Design one third of the conical cover that joins two plates under a grain distributor and carries everything above. Three make the cone, so 360 are needed a year.

Datum: the axis, and the plane of the cone's foot.
- Lower plate: 429.6 mm disc, upper face 8 mm above the foot, inside the cone.
- Upper plate: 245 mm disc, underside 214 mm above the foot, resting on the cone.
- Load: up to 200 kg.
- Three access openings at 120°, each big enough to pass a coupling of 60 x 92 mm and a bearing unit of 161 x 90 x 45 mm, end first.
- Each opening gets a curved panel that spans 72° and reaches from 36 to 188 mm above the foot. Two M6 knobs hold it, 30° either side of its middle and 112 mm up.
- Dusty surroundings, -20 to 40 °C.

Both discs fix the cone: 222 mm outside radius at the foot, leaning in 25°. I make it of 3 mm S235, laser-cut and rolled.

The segments meet in the middle of the openings, so each one carries half a window at either side. That leaves about 104 mm of seam per joint instead of 236 mm, and the blank has no closed window to roll over.

A window spans 48° and 120 mm of height, from 52 to 172 mm above the foot. The panel laps it by 12° at each side and 16 mm of height above and below.

Strength is no issue. At the windows' upper edge three piers remain, each about 178 mm wide: Along the leaning sheet that is 1,962 N / (3 x 178 x 3 mm² x cos 25°) = 1.35 MPa.

The knobs screw into weld nuts inside. Their collars sit in 8 mm holes, drilled after rolling, with about 14 mm of sheet left to the window's edge.

The model, in OpenSCAD:

```openscad
// Cover segment. The plane of the cone's foot is at z = 650.

$fn = 360;

WALL = 3;
THICK = 8;
GAP = 0.15; // root gap of welds
DECK_Z = 650;
COVER_R = 222;
COVER_LEAN = 25;
PANELS = 3;
WINDOW_Z = [702, 822];
WINDOW_HALF = 24;
PANEL_Z = [686, 838];
KNOB_HALF = 30;
KNOB_Z = (PANEL_Z[0] + PANEL_Z[1]) / 2;
NUT_HOLE = 8; // takes the collar of a DIN 929 M6 weld nut
FLOOR_Z = 872;

function cover_r(z) = COVER_R - (z - DECK_Z) * tan(COVER_LEAN);

COVER = [for (z = [DECK_Z, FLOOR_Z - THICK - GAP]) [cover_r(z), z]];
OUT = [cos(COVER_LEAN), sin(COVER_LEAN)]; // square to the skin, as [r, z]

// A piece of a rolled cone with square edges, between two distances from its skin.
module cone_wall(rims, inside, outside, start, span) {
    low = rims[0];
    high = rims[1];
    rotate([0, 0, start])
        rotate_extrude(angle = span)
            polygon([
                low + OUT * inside,
                low + OUT * outside,
                high + OUT * outside,
                high + OUT * inside
            ]);
}

span = 360 / PANELS;
window = [for (z = WINDOW_Z) [cover_r(z), z]];

module nut_hole() {
    translate([cover_r(KNOB_Z), 0, KNOB_Z])
        rotate([0, 90 - COVER_LEAN, 0])
            cylinder(d = NUT_HOLE, h = 4 * WALL, center = true);
}

difference() {
    cone_wall(COVER, -WALL, 0, -span / 2, span);
    for (side = [-1, 1]) {
        cone_wall(window, -2 * WALL, WALL, side * span / 2 - WINDOW_HALF, 2 * WINDOW_HALF);
        rotate([0, 0, side * (span / 2 - KNOB_HALF)])
            nut_hole();
    }
}
```
